This is the stationary conductor of a 24 kV vacuum interrupter, and 30,000 are needed a year. Measured from its outer terminal face, a 1 mm thick end cap with a 22.2 mm hole is brazed on at 5.1 mm over 0.1 mm of foil; the cap's rim comes to 1.1 mm from the terminal plane, around a flat recess 52 mm across. A bracing collar of 22.1 mm bore slides on beyond the cap, and a contact with a socket 12 mm across and 2 mm deep is brazed on with its back at 53.1 mm, again over 0.1 mm of foil. An M10 bolt, engaging at least 15 mm, clamps the face to a flat bar. It carries 630 A, 20 kA for 4 s and 1,200 N of thrust, with high vacuum beyond the cap, and is brazed at 810 °C.

Current and vacuum together point to oxygen-free copper, which conducts well and gives off little gas. The shank is 22 mm, to suit the cap and collar. Beside the M10 thread 302 mm² remains, which 20 kA warms by roughly 115 K in 4 s.

A foot 30 mm across and 5 mm high gives the cap a braze shoulder and the bar a broad face, proud of the cap's rim. I cold head it from 22 mm rod, because turning from 30 mm bar would cut away nearly half the section along the shank. Both ends are then turned.

The hole is threaded to 18 mm and drilled to 23 mm. It stays blind, since a through hole would open the vacuum. At the inner end, at 53 mm, an 11.9 mm spigot 2 mm long centres the contact with 0.1 mm of play for the braze. Its tip and the foot's outer edge are chamfered 0.5 mm.

CAD program (build123d, mm):

```python
"""Fixed stem."""

from math import radians, tan
from build123d import *

ENVELOPE_L = 136
CAP_H = 5
CAP_T, CAP_SINK = 1, 4  # sheet, and depth of the floor under the rim
STEM_D = 22
STEM_CHAMFER = 0.5
THREAD_D, THREAD_PITCH, MOUTH_D = 10, 1.5, 12
THREAD_L, DRILL_L, DRILL_ANGLE = 18, 23, 140
DRILL_D = THREAD_D - THREAD_PITCH
COLLAR_D, COLLAR_H = 30, 5  # foot of the fixed stem, shoulder of the moving one
SOCKET_D = 12
SOCKET_DEPTH = 2
BRAZE_PLAY = 0.1
SPIGOT_D = SOCKET_D - BRAZE_PLAY
SPIGOT_H = SOCKET_DEPTH
CONTACT_T = 6
BELLOWS_L = 69
SHIELD_T = 0.6
KEY_RING_T = 1.5
BRAZE_T = 0.1
WIRE_T = 0.4
Z_FLOOR = COLLAR_H + BRAZE_T + CAP_T
Z_FIXED_CAP = Z_FLOOR - CAP_T - CAP_SINK + CAP_H
Z_ENVELOPE = Z_FIXED_CAP + BRAZE_T
Z_MOVING_CAP = Z_ENVELOPE + ENVELOPE_L + BRAZE_T
Z_GUIDE = Z_MOVING_CAP + CAP_H - CAP_SINK
Z_ROOF = Z_GUIDE - CAP_T
Z_KEY_RING = Z_ROOF - BRAZE_T
Z_CUFF = Z_KEY_RING - KEY_RING_T - WIRE_T
Z_BELLOWS = Z_CUFF - BELLOWS_L
Z_WELL = Z_BELLOWS - WIRE_T
Z_SHOULDER = Z_WELL - SHIELD_T - BRAZE_T
Z_MOVING_STEM = Z_SHOULDER - COLLAR_H
Z_CONTACT = Z_MOVING_STEM - BRAZE_T - CONTACT_T
FIXED_L = Z_CONTACT - CONTACT_T - BRAZE_T
OVER = (180, 0, 0)


def corners(sketch, *points):
    """The sketch's vertices at these points."""
    return [sketch.vertices().sort_by_distance(p)[0] for p in points]


def terminal_hole():
    """The tapped M10 hole of a terminal, from z = 0 downward."""
    mouth, thread, drill = MOUTH_D / 2, THREAD_D / 2, DRILL_D / 2
    point = DRILL_L + drill / tan(radians(DRILL_ANGLE / 2))
    with BuildPart() as hole:
        with BuildSketch(Plane.XZ):
            Polygon((0, 0), (0, -point), (drill, -DRILL_L), (drill, -THREAD_L), (thread, -THREAD_L),
                    (thread, thread - mouth), (mouth, 0), align=None)
        revolve()
    return hole.part


def turned(steps, broken):
    """A round piece from (diameter, from, to) steps, chamfered at the (diameter, height) edges."""
    with BuildPart() as stem:
        with BuildSketch(Plane.XZ) as half:
            for diameter, start, end in steps:
                with Locations((0, start)):
                    Rectangle(diameter / 2, end - start, align=Align.MIN)
            chamfer(corners(half, *[(d / 2, z) for d, z in broken]), STEM_CHAMFER)
        revolve()
    return stem.part


top = FIXED_L + SPIGOT_H
with BuildPart() as stem:
    add(turned([(COLLAR_D, 0, COLLAR_H), (STEM_D, COLLAR_H, FIXED_L), (SPIGOT_D, FIXED_L, top)],
               [(COLLAR_D, 0), (SPIGOT_D, top)]))
    add(terminal_hole(), rotation=OVER, mode=Mode.SUBTRACT)

result = stem.part
```
